An actuator's control board stands upright in front of its motor. This part holds it there. Datum: the deck on which everything stands, and the back face of the board.

- Board: 80 x 92 mm, four holes 60 mm apart across and 84 mm in height, the lower pair 24 mm above the deck. It sits on 6 mm standoffs with M3 studs, 6 mm long.
- Motor: its nearest side is 12 mm behind the board's back face, in the middle; at the studs it curves away.
- Deck: two M4 tapped holes, 44 mm apart, centred between the board's holes and 6 mm in front of its back face.
- Free deck in front of the board: 18 mm, except at the right, seen from the front. A gear of 11.2 mm outside diameter turns there, its axis 41 mm from the middle between the board's holes and 8 mm in front of the board's back face, its teeth 0.5 to 5.5 mm above the deck. Height free: 120 mm.
- Plugs are pushed on from the front with up to 50 N, the highest 106 mm above the deck.
- Damp air; 1,500 a year.

An angle of 3 mm mild steel meets this with one bend. It is laser cut, bent, tapped and zinc plated.

Behind the board only 12 mm are free. The standoffs take 6 and the sheet 3, which leaves 3 mm to the motor. The foot therefore points forward, under the board, and is 20 mm deep. Its two 4.5 mm holes are reached before the board goes on.

The foot's right end, seen from the front, is cut back by 2 mm from the bend forward, which leaves 2.4 mm to the gear. A foot as wide as the upright would end only 0.4 mm from it. The screws' play in their holes can take 0.25 mm of that, and the tolerances of sheet and deck the rest, so the gear could rub.

The upright is 70 mm wide and 113 mm high, so 3.5 mm of metal remains beside and above the outer M3 holes. Tapped straight into the sheet, they take the standoffs' studs without nuts.

A window of 44 x 64 mm with rounded corners saves 66 g. Two strips of 13 mm remain beside it. With 50 N on the highest plug they bend at about 90 MPa, well below the steel's yield of 235.

The bend's inner radius equals the sheet's thickness, which mild steel takes without cracking.

The model, in CadQuery:

```python
"""Board bracket."""

import cadquery as cq

CLEAR = {2: 2.4, 3: 3.4, 4: 4.5, 5: 5.5, 6: 6.6, 8: 9, 10: 11, 12: 13.5}  # ISO 273
HEAD_Z = 311
HEAD_H = 42
NECK_Z = HEAD_Z + HEAD_H
NECK_H = 47
HOUSING_Z = NECK_Z + NECK_H
DECK_SEAT = 63
DECK_Z = HOUSING_Z + DECK_SEAT
DECK_T = 6
DECK_GAP = 36
DECK_TOP = DECK_Z + DECK_T
UPPER_Z = DECK_TOP + DECK_GAP
UPPER_TOP = UPPER_Z + DECK_T
BOARD_Z = UPPER_TOP + 66
BOARD_H = 92
BOARD_HOLES = (60, 84)
UPRIGHT_W = 70
UPRIGHT_T = 3
UPRIGHT_FOOT = 20
UPRIGHT_RELIEF = 2  # cut off the foot's end beside the gear
UPRIGHT_SCREWS = [(-22, -12), (22, -12)]
UPRIGHT_WINDOW = (44, 64)
SIDES = (-1, 1)


def angle(width, foot, height, thickness):
    """A bent bracket: its foot lies on z = 0 toward +y, and its upright's outer face on y = 0."""
    return (
        cq.Workplane("YZ", origin=(-width / 2, 0, 0))
        .polyline([(0, 0), (foot, 0), (foot, thickness), (thickness, thickness), (thickness, height), (0, height)])
        .close()
        .extrude(width)
        .edges(cq.selectors.NearestToPointSelector((0, 0, 0)))
        .fillet(2 * thickness)
        .edges(cq.selectors.NearestToPointSelector((0, thickness, thickness)))
        .fillet(thickness)
    )


UPRIGHT_TAPS = [(s * BOARD_HOLES[0] / 2, t * BOARD_HOLES[1] / 2) for s in SIDES for t in SIDES]
UPRIGHT_H = BOARD_Z + BOARD_H / 2 - UPPER_TOP + 1

relief = cq.Workplane("XY", origin=(-UPRIGHT_W / 2, 2 * UPRIGHT_T, 0)).box(  # from the bend forward
    2 * UPRIGHT_RELIEF, UPRIGHT_FOOT, 3 * UPRIGHT_T, centered=(True, False, True)
)
window = (
    cq.Sketch()
    .rect(*UPRIGHT_WINDOW)
    .vertices()
    .fillet(5)
    .reset()
    .push(UPRIGHT_TAPS)
    .circle(3 / 2)
    .reset()
)

bracket = (
    angle(UPRIGHT_W, UPRIGHT_FOOT, UPRIGHT_H, UPRIGHT_T)
    .cut(relief)
    .copyWorkplane(cq.Workplane("XY"))
    .pushPoints([(x, UPRIGHT_T - y) for x, y in UPRIGHT_SCREWS])
    .circle(CLEAR[4] / 2)
    .cutBlind(UPRIGHT_T)
    .copyWorkplane(cq.Workplane("XZ", origin=(0, 0, BOARD_Z - UPPER_TOP)))
    .placeSketch(window)
    .cutBlind(-UPRIGHT_T)
)

result = bracket
```
